We need the piece that turns a mower's blade and shields the space above it. z counts up from the cutting edge, on the blade axis.

The shaft is 12 mm thick with two flats 10 mm apart from z 9.5 to its shoulder at z 22. The blade is 30 mm wide and 1.5 thick. Its middle lies at z 8 to 9.5 and steps down between radius 44 and 58 to z 0 to 1.5. It has a 7 mm hole at radius 34 on each side. A hand nut clamps it from below. The nut's flange, radius 29, z 5.4 to 8, has 18 notches of 5.8 mm on radius 28. The nut must lock in both directions and come free by hand.

A fixed guard lies above, at z 10.5 beyond radius 74. Cover the 200 mm cutting circle. Speed is 4,400 rpm. Braking at 0.24 N m must stop everything in under 2 s; blade and rotor have 0.00027 kg m². Number a year: 40,000.

Inertia rules this piece. The brake can stop 0.24 × 2 / 461 = 0.00104 kg m² in 2 s. A disc of 105 mm radius and 1.8 mm in PA6-GF30 has ½ × 1,360 × 0.0018 × π × 0.105⁴ = 0.00047. The rim thickens inward to 2.2 mm and the middle is thicker still, which adds 0.00006. With blade and rotor that makes 0.0008, which stops in 0.0008 × 461 / 0.24 = 1.5 s. So the rim is 1.8 mm thick, and only the middle 3 mm.

The disc is dished like the blade: flat at z 9.5 out to radius 46, then down to z 4.5. It stays 3 mm over the blade's outer part.

The hub fills the flats' full length, with six small ribs. Two 6.8 mm pegs drive the blade through its holes.

Two curved tabs are cut free by 2 mm slots. Each has a 5 mm peg that drops 1.8 mm into a notch of the nut's flange. The tabs bend only upward, so spinning can't open them; a finger pad on each lifts it. Moulding forms tabs and pegs in one shot, with the sprue on the hub for balance.

The part in build123d (millimetres):

```python
"""Carrier disc."""

import math
from build123d import *

SLIGHT = 0.6
SHAFT_D = 12
SHAFT_FLATS = 10
BLADE_T = 1.5
BLADE_CRANK = 8
BLADE_FLAT = 46
PEG_R = 34
PEG_D = 6.8
DISC_R, DISC_WALL, DISC_RIM_Z, DISC_HUB_Z = 105, 3, 4.5, 22
DISC_RIM_T = 1.8  # thin outside: disc, blade and rotor have 0.0008 kg m2, which 0.24 N m stops in 1.5 s
DISC_Z = BLADE_CRANK + BLADE_T
TAB_R, TAB_T, TAB_SLOT, TAB_SPAN = (24.5, 33), 3, 2, 96
LOCK_R, LOCK_AT, LOCK_D, LOCK_DEPTH = 28, 120, 5, 1.8  # a tab's peg in the hand nut's flange
NUT_R = 29
NUT_FLANGE_T = 2.6


def tan(degrees):
    return math.tan(math.radians(degrees))


def polar(r, degrees):
    return r * math.cos(math.radians(degrees)), r * math.sin(math.radians(degrees))


def outset(points, by, closed=True):
    """An anticlockwise outline with its sides moved outward."""
    out, n = [], len(points)
    for k, p in enumerate(points):
        p, before, after = Vector(p), Vector(points[k - 1]), Vector(points[(k + 1) % n])
        a = (p - before if closed or k else after - p).normalized()
        b = (after - p if closed or k < n - 1 else p - before).normalized()
        way = (a + b) / (1 + a.dot(b))
        out.append((p.X + by * way.Y, p.Y - by * way.X))
    return out


def rounded(points, radii=0, plane=Plane.XY, out=0.0):
    """An anticlockwise polygon with rounded corners, moved outward by out, as a wire."""
    edges, ends, points, n = [], [], outset(points, out), len(points)
    for k, r in enumerate(radii if isinstance(radii, (list, tuple)) else [radii] * n):
        p = Vector(points[k])
        a, b = (Vector(points[k - 1]) - p).normalized(), (Vector(points[(k + 1) % n]) - p).normalized()
        half = math.radians(a.get_angle(b)) / 2
        r = max(r + out * math.copysign(1, b.cross(a).Z), 0.3) if r else 0
        run = r / math.tan(half)
        ends.append((p + a * run, p + (a + b).normalized() * (r / math.sin(half) - r) if r else p, p + b * run, r))
    for k, (start, middle, end, r) in enumerate(ends):
        if r:
            edges.append(Edge.make_three_point_arc(start, middle, end))
        edges.append(Edge.make_line(end, ends[(k + 1) % n][0]))
    return plane * Wire(edges)


def peg(at, d, height, draft=0.0, way=(0, 0, 1)):
    """A boss, pin or hole of diameter d at its start; it runs against way if height is negative."""
    plane = Plane(at, z_dir=Vector(way) * math.copysign(1, height))
    return Solid.make_cone(d / 2, d / 2 - abs(height) * tan(draft), abs(height), plane) if draft else Solid.make_cylinder(d / 2, abs(height), plane)


def rib(a, b, z_tip, z_root, t, tip_a=None, tip_b=None, draft=SLIGHT):
    """An upright rib from a to b, t thick at its tip; a gusset if the tip is shorter than the root."""
    across = Vector(a[1] - b[1], b[0] - a[0]).normalized()
    faces = []
    for p, q, z, half in ((tip_a or a, tip_b or b, z_tip, t / 2), (a, b, z_root, t / 2 + abs(z_root - z_tip) * tan(draft))):
        short = (Vector(q) - Vector(p)).normalized() * abs(z_root - z) * tan(draft)
        p, q = Vector(*p, z) + short, Vector(*q, z) - short
        faces.append(Wire.make_polygon([p - across * half, q - across * half, q + across * half, p + across * half]))
    return Solid.make_loft(faces, ruled=True)


def slab(x, y, z):
    """The box between two values each of x, y and z."""
    return Solid.make_box(abs(x[1] - x[0]), abs(y[1] - y[0]), abs(z[1] - z[0]), Plane((min(x), min(y), min(z))))


def turned(profile, radii=0, angle=360):
    """An outline of (radius, z), revolved about z."""
    return Solid.revolve(Face(rounded(profile, radii, Plane.XZ)), angle, Axis.Z)


def spun(shape, count, start=0):
    return [shape.rotate(Axis.Z, start + 360 * k / count) for k in range(count)]


def two_flats(z0, z1, play=0.0):
    """The hole for the end of a motor shaft."""
    half = (SHAFT_FLATS + play) / 2
    return peg((0, 0, z0), SHAFT_D + play, z1 - z0) & slab((-half, half), (-SHAFT_D, SHAFT_D), (z0, z1))


def disc_under(up):
    return [(0, DISC_Z + up), (BLADE_FLAT + up * 0.15, DISC_Z + up), (BLADE_FLAT + 16 + up * 0.15, DISC_RIM_Z + up), (DISC_R, DISC_RIM_Z + up)]


def sector(r0, r1, z0, z1, start, span):
    """Part of a ring."""
    return turned([(r0, z0), (r1, z0), (r1, z1), (r0, z1)], 0, span).rotate(Axis.Z, start)


start, top, (inner, outer) = 90 - TAB_SPAN / 2, DISC_Z + DISC_WALL, TAB_R
with BuildPart() as disc:
    with BuildSketch(Plane.XZ):
        Polygon(*disc_under(0), disc_under(DISC_RIM_T)[3], disc_under(DISC_RIM_T + 0.4)[2], disc_under(DISC_WALL)[1], (SHAFT_D / 2 + 3.1, top),
                (SHAFT_D / 2 + 2.9, DISC_HUB_Z), (0, DISC_HUB_Z), align=None)
    revolve(axis=Axis.Z)
    add(spun(rib((SHAFT_D / 2 + 2, 0), (inner - TAB_SLOT - 1.5, 0), DISC_HUB_Z - 2, top - 1, 1.8, tip_b=(SHAFT_D / 2 + 5, 0)), 6))
    add(two_flats(0, DISC_HUB_Z, 0.1), mode=Mode.SUBTRACT)
    add(spun(peg((PEG_R, 0, DISC_Z + 1), PEG_D, -3.6).cut(peg((PEG_R, 0, DISC_Z), PEG_D - 3.4, -3)), 2))
    # Two spring tabs, freed by slots, whose pegs lock the hand nut. They give only upward, by their finger pads, so spinning can't open them
    tab = sector(inner, outer, DISC_Z, DISC_Z + TAB_T, start - 1, TAB_SPAN - 3)
    add(spun(sector(inner - TAB_SLOT, outer + TAB_SLOT, DISC_Z - 1, top + 1, start, TAB_SPAN).cut(tab), 2), mode=Mode.SUBTRACT)
    add(spun(peg((*polar(LOCK_R, LOCK_AT), DISC_Z + 1), LOCK_D, BLADE_CRANK - LOCK_DEPTH - DISC_Z - 1), 2))
    pad = [polar(NUT_R + 2.7, start + TAB_SPAN - back) for back in (17, 5)]
    add(spun(rib(*pad, BLADE_CRANK - NUT_FLANGE_T - 2.5, DISC_Z + 1, 2), 2))

result = disc.part
```
